- Ties the top of a free-standing battery rack to the wall behind it, so that a pull from the front cannot tip it.
- On the rack: one tapped M6 hole in a level beam top, 14 mm inside the rack's rear face. The beam is 31.8 mm deep from that face.
- On the wall: one M10 anchor. Drilled anchors sit up to 2 mm too high or too low.
- The wall is 8 to 48 mm behind the rack's rear face. The same piece must suit any distance between, without new holes.
- Pull at the anchor: 125 N, horizontally away from the wall.
- Up to 100 mm is free above the beam.
- 6,000 a year, for dry rooms.

The joint needs 40 mm of travel toward the wall and a little up and down. An angle with a slot in each leg gives both. The foot's slot is 6.6 mm wide with 40 mm between its end centres. The wall leg has an upright slot of 16 × 11 mm, which lets an M10 anchor sit 3 mm high or low.

The anchor's height above the foot bends the foot, so I keep it at 21 mm. With the anchor at the top of its slot, 125 N × 23 mm = 2.9 N m. Beside the slot the foot is 35.4 × 1.9 mm, with a section modulus of 21.3 mm³, which gives 135 MPa. DC01 yields at 140 or more, so the margin is thin and a taller leg would need thicker sheet.

The tab is 42 mm wide, with 4 mm corner radii. A progressive die pierces, bends and parts it; it is then tumbled and powder coated.

The part in build123d (millimetres):

```python
"""Rear tab. The wall lies at y = 0, the beam's top at z = 0, and the rack toward +y. Out at its slot's end it keeps the wall 48 behind the rack's rear face"""

from build123d import *

THICK = 1.9
CLEAR = {3: 3.4, 4: 4.5, 6: 6.6}
RACK_H = 1629
FRAME_Z1 = 1592
TAB_W, TAB_FOOT, TAB_HOLE, TAB_SLOT, TAB_SLOT_DROP = 42, 36, 22, (16, 11), 16
TAB_TRAVEL = 40


def front(y):
    """The plane at y that faces the viewer; its axes are x and z."""
    return Plane.XZ.offset(-y)


def folded(points, t, r=None):
    """The section of a sheet: one face follows the points, the metal lies to their left, bends have the inside radius r."""
    path = [Vector(*p) for p in points]
    ways = [(b - a).normalized() for a, b in zip(path, path[1:])]
    lefts = [Vector(-w.Y, w.X) for w in ways]
    other = [p + (a + b) * (t / (1 + a.dot(b))) for p, a, b in zip(path, [lefts[0], *lefts], [*lefts, lefts[-1]])]
    with BuildSketch() as section:
        Polygon(*path, *other[::-1], align=None)
        for k in range(1, len(path) - 1):
            outside, inside = (path[k], other[k]) if ways[k - 1].cross(ways[k]).Z > 0 else (other[k], path[k])
            fillet(section.vertices().sort_by_distance(inside)[0], r or t)
            fillet(section.vertices().sort_by_distance(outside)[0], (r or t) + t)
    return section.sketch


travel = TAB_TRAVEL

height = RACK_H - FRAME_Z1
with BuildPart() as piece:
    extrude(Plane.YZ * folded([(0, height), (0, 0), (TAB_FOOT + travel, 0)], THICK), TAB_W / 2, both=True)
    fillet(piece.edges().filter_by(Axis.Y).group_by(Axis.Z)[-1] + piece.edges().filter_by(Axis.Z).group_by(Axis.Y)[-1], 4)
    with BuildSketch(front(THICK)):
        with Locations((0, height - TAB_SLOT_DROP)):
            SlotOverall(*TAB_SLOT, rotation=90)
    extrude(amount=THICK, mode=Mode.SUBTRACT)
    with BuildSketch():
        with Locations((0, TAB_HOLE + travel / 2)):
            SlotCenterToCenter(travel, CLEAR[6], rotation=90) if travel else Circle(CLEAR[6] / 2)
    extrude(amount=THICK, mode=Mode.SUBTRACT)

result = piece.part
```
